A folding antenna mast stands on a drone's top plate. Its foot is the fixed half of the fold.

- Plate: 3 mm thick, with four 2.7 mm holes, 90° apart, 15.5 mm from the mast's axis.
- Another screw's head, 4.7 mm across, stands 13 mm from the axis, midway between two of the holes.
- Mast: a tongue 4 mm thick and 6 wide, rounded about its pivot, on a 2.5 mm dowel, 8 mm long. An 8 mm neck begins 5.1 mm beyond the pivot. The mast folds 90°, toward one of the holes.
- A locking collar, 14 mm outside, with a skirt of 10 mm bore and 10 mm depth, screws down the neck's M8 thread over the closed joint and seats on the foot. Folded, it lies above the foot's edge.
- Load: 25 N sideways, 175 mm above the plate.
- 300 a year.

The odd screw head rules out a round flange, so the foot is a cross: four arms, 6 mm wide and 2.5 thick, that pass 3 mm clear of it. It is milled from 6061 in one piece with its stem.

The pivot is 12 mm above the plate. The folded collar then lies 5 mm above it, over button heads that reach 3.9 mm.

The stem is 9.92 mm across, to guide the skirt, and slotted 4.1 mm wide for the tongue. One top corner is rounded to 6 mm, so that the neck can swing over it. The dowel's hole is 2.47 mm, a press fit. A hub of 13 mm, 7.5 high, is the collar's seat.

A knock gives 25 x 175 = 4,400 N mm. If one arm's screw held it all, against the far arm's tip, that would be about 130 N, and 170 MPa where the far arm meets the hub, under two thirds of what 6061 bears.

The part in build123d (millimetres):

```python
"""Mast foot."""

from build123d import *

FINE_EDGE = 0.3
CLEAR = {1.6: 1.8, 2.5: 2.7, 3: 3.4}
PLAY = 0.04  # comes off the stem all round, so that the collar's skirt runs on it
FOOT_T, FOOT_REACH, FOOT_W, FOOT_WEB, FOOT_HUB_D, FOOT_HUB_H = 2.5, 15.5, 6, 8, 13, 7.5
STEM_D = 10
MAST_PIVOT_Z = 12
STEM_OVER = 5
MAST_SLOT = 4.1
STEM_FRONT = 5.1
STEM_ROUND = 6
DOWEL_TIGHT = 2.47
KNUCKLE_W = 6
KNUCKLE_GAP = 0.1
MAST_SLOT_FLOOR = MAST_PIVOT_Z - KNUCKLE_W / 2 - KNUCKLE_GAP
UP = (Align.CENTER, Align.CENTER, Align.MIN)


def near(vertices, *points):
    """The sketch's corners at these points."""
    return [v for v in vertices if any(abs(v.X - x) + abs(v.Y - y) < 0.01 for x, y in points)]


def foot_plan():
    with BuildSketch() as plan:
        SlotCenterToCenter(2 * FOOT_REACH, FOOT_W)
        SlotCenterToCenter(2 * FOOT_REACH, FOOT_W, rotation=90)
        fillet([v for v in plan.vertices() if abs(v.X) + abs(v.Y) < FOOT_W + 0.1], FOOT_WEB)
    return plan.sketch


def stem_side():
    """The mast folds toward +x, over the rounded corner."""
    top = MAST_PIVOT_Z + STEM_OVER
    with BuildSketch() as side:
        Polygon((-STEM_D, 0), (STEM_FRONT, 0), (STEM_FRONT, top), (-STEM_D, top), align=None)
        fillet(near(side.vertices(), (STEM_FRONT, top)), STEM_ROUND)
    return side.sketch


top, half = MAST_PIVOT_Z + STEM_OVER, MAST_SLOT / 2
with BuildPart() as foot:
    Cylinder((STEM_D - 2 * PLAY) / 2, top, align=UP)
    with BuildSketch(Plane.XZ):
        add(stem_side())
    extrude(amount=STEM_D, both=True, mode=Mode.INTERSECT)
    with BuildSketch(Plane.YZ):  # the fork, with a lead-in
        Polygon((0, MAST_SLOT_FLOOR), (half, MAST_SLOT_FLOOR), (half, top - FINE_EDGE), (half + FINE_EDGE, top), (0, top), align=None)
        mirror(about=Plane.YZ)
    extrude(amount=STEM_D, both=True, mode=Mode.SUBTRACT)
    with Locations((0, 0, MAST_PIVOT_Z)):
        Cylinder(DOWEL_TIGHT / 2, 2 * STEM_D, rotation=(90, 0, 0), mode=Mode.SUBTRACT)
    Cylinder(FOOT_HUB_D / 2, FOOT_HUB_H, align=UP)
    with BuildSketch():
        add(foot_plan())
        with PolarLocations(FOOT_REACH, 4):
            Circle(CLEAR[2.5] / 2, mode=Mode.SUBTRACT)
    extrude(amount=FOOT_T)

result = foot.part
```
